This is the fastest compound gear in a micro servo. It turns on a fixed 1.2 mm steel pin and rests on a round seat, 2.6 across, at z = 0.

Input: a metal pinion on the motor, 6.6 mm away. It has 7 teeth of module 0.3, shift +0.4, tip diameter 2.84, and stands from z = -0.05 to 1.65. It can't move sideways to relieve a tight mesh. Reduction 37:7.

Output: a wheel 7 mm away on the opposite side, with 45 teeth of module 0.25, shift -0.4 and tip diameter 11.51, from z = 0.95 to 2.05. Reduction 45:11.

All teeth have a 25 degree pressure angle. The next gear on the pin rests on this one at z = 2.3. The case walls leave a radius of 5.95.

At stall it carries 11.4 N mm. It runs greased at up to 2,700 rpm, both ways, in damp air. Quantity: 200,000 a year.

Speed matters more here than strength. The output teeth carry about 11.4 / 1.375 = 8 N, so I choose acetal, which runs well on steel and hardly swells in damp air. Wheel and pinion are moulded in one cavity, which keeps them concentric.

The ratios and centres give 37 teeth of module 0.3 and 11 of module 0.25. The wheel is 0.7 mm thick and 11.47 across, 0.2 inside the walls. Because the motor's pinion can't float, the wheel's teeth are thinned for 0.06 mm of backlash, with 0.08 of tip clearance.

The small teeth have a root radius of 1.17 mm. Round the 1.24 mm bore that leaves 0.55 mm of wall. Their upper ends slope back over 0.3 mm, which leads the next wheel in and leaves a round thrust face at z = 2.3.

Three gate dimples lie under the wheel at a radius of 3.8, well outside the 2.6 mm seat, so gate scars can't rub.

The part in CadQuery (millimetres):

```python
"""First gear."""

from math import acos, cos, degrees, pi, radians, sin, tan
import cadquery as cq

FIT = 0.05
LEAD_IN, FLARE = 0.3, 0.2  # length of a lead-in, and its width a side
DIMPLE_DEPTH = 0.2
DECK_Z = 18.7
PRESSURE_ANGLE, TIP_CLEARANCE, ROOT_ROUND = 25, 0.2, 0.38  # the last two in modules
BACKLASH, PINION_THINNING = 0.05, 0.01  # room for centre error, runout and swelling; the wheel's teeth give the rest of it
RUN_FIT = 0.04  # held by ground core pins


class Mesh:
    def __init__(self, module, pinion, wheel, shift, pinion_addendum, wheel_addendum, face, clearance=TIP_CLEARANCE, backlash=BACKLASH):
        self.module = module
        self.pinion = pinion
        self.wheel = wheel
        self.shift = shift
        self.pinion_addendum = pinion_addendum
        self.wheel_addendum = wheel_addendum
        self.face = face
        self.clearance = clearance
        self.backlash = backlash


MESH_1 = Mesh(0.3, 7, 37, 0.4, 1.24, 0.62, 0.7, clearance=0.26, backlash=0.06)  # the motor's pinion can't float, so its wheel leaves more room
MESH_2 = Mesh(0.25, 11, 45, 0.4, 1.33, 0.52, 1.1, clearance=0.3)  # the wheel's tips stay clear of the pinion's rounded roots
THRUST_H = 0.2
WHEEL_GAP = 0.25
GATE_RING_R, GATE_SEAT_D = 3.8, 1.3  # outside all thrust faces
GEAR_1_Z = DECK_Z + THRUST_H
GEAR_2_Z = GEAR_1_Z + MESH_1.face + WHEEL_GAP
GEAR_3_Z = GEAR_2_Z + MESH_2.face + WHEEL_GAP
PIN_D = 1.2


def polar(r, angle):
    return r * cos(radians(angle)), r * sin(radians(angle))


def lead_in(d):
    """The mouth of a bore that runs up from z = 0."""
    return cq.Solid.makeCone(d / 2 + FLARE, d / 2, LEAD_IN)


def gate_seat():
    """Dimple in an underside, round the scar of a pin gate."""
    return cq.Solid.makeCone(GATE_SEAT_D / 2, GATE_SEAT_D / 2 - FIT, DIMPLE_DEPTH)


def tooth_radii(module, teeth, addendum, mate_addendum, clearance):
    """Root, pitch and tip radius."""
    pitch_r = module * teeth / 2
    return pitch_r - module * (mate_addendum + clearance), pitch_r, pitch_r + module * addendum


def pinion_radii(mesh):
    return tooth_radii(mesh.module, mesh.pinion, mesh.pinion_addendum, mesh.wheel_addendum, mesh.clearance)


def gear_outline(module, teeth, shift, radii, thinning):
    """Involute spur teeth with fully rounded roots, and one tooth on +X."""
    root_r, pitch_r, tip_r = radii
    base_r = pitch_r * cos(radians(PRESSURE_ANGLE))
    thickness = module * (pi / 2 + 2 * shift * tan(radians(PRESSURE_ANGLE))) - thinning

    def involute(r):
        angle = acos(min(base_r / r, 1))
        return tan(angle) - angle

    def half(r):
        return degrees(thickness / 2 / pitch_r + involute(pitch_r) - involute(r))

    foot_r = max(base_r, root_r + ROOT_ROUND * module)
    flank = [foot_r + (tip_r - foot_r) * part for part in (0, 0.1, 0.35, 0.65, 1)]
    step = 360 / teeth
    outline = cq.Workplane("XY").moveTo(*polar(foot_r, -half(foot_r)))
    for k in range(teeth):
        at = k * step
        outline = (
            outline
            .spline([polar(r, at - half(r)) for r in flank[1:]], includeCurrent=True)
            .lineTo(*polar(tip_r, at + half(tip_r)))
            .spline([polar(r, at + half(r)) for r in flank[-2::-1]], includeCurrent=True)
            .threePointArc(polar(root_r, at + step / 2), polar(foot_r, at + step - half(foot_r)))
        )
    return outline.close()


def wheel_outline(mesh):
    radii = tooth_radii(mesh.module, mesh.wheel, mesh.wheel_addendum, mesh.pinion_addendum, mesh.clearance)
    return gear_outline(mesh.module, mesh.wheel, -mesh.shift, radii, mesh.backlash - PINION_THINNING)


def pinion_outline(mesh):
    return gear_outline(mesh.module, mesh.pinion, mesh.shift, pinion_radii(mesh), PINION_THINNING)


def pinion_teeth(mesh, height):
    """The teeth's upper ends slope away from a round thrust face, and lead the next wheel into mesh."""
    root_r, _, tip_r = pinion_radii(mesh)
    land_r = root_r - FIT
    slope = cq.Solid.makeCone(land_r + (tip_r - land_r) * height / LEAD_IN, land_r, height)
    return pinion_outline(mesh).extrude(height).intersect(cq.Workplane(obj=slope))


wheel = MESH_1
pinion = MESH_2
height = GEAR_3_Z - GEAR_1_Z
shaft_d = PIN_D

seat = gate_seat()
seats = cq.Workplane("XY").polarArray(GATE_RING_R, 0, 360, 3).eachpoint(lambda loc: seat.moved(loc))

result = (
    wheel_outline(wheel)
    .extrude(wheel.face)
    .union(pinion_teeth(pinion, height))
    .cut(cq.Workplane("XY").circle((shaft_d + RUN_FIT) / 2).extrude(height))
    .cut(cq.Workplane(obj=lead_in(shaft_d + RUN_FIT)))
    .cut(seats)
)
```
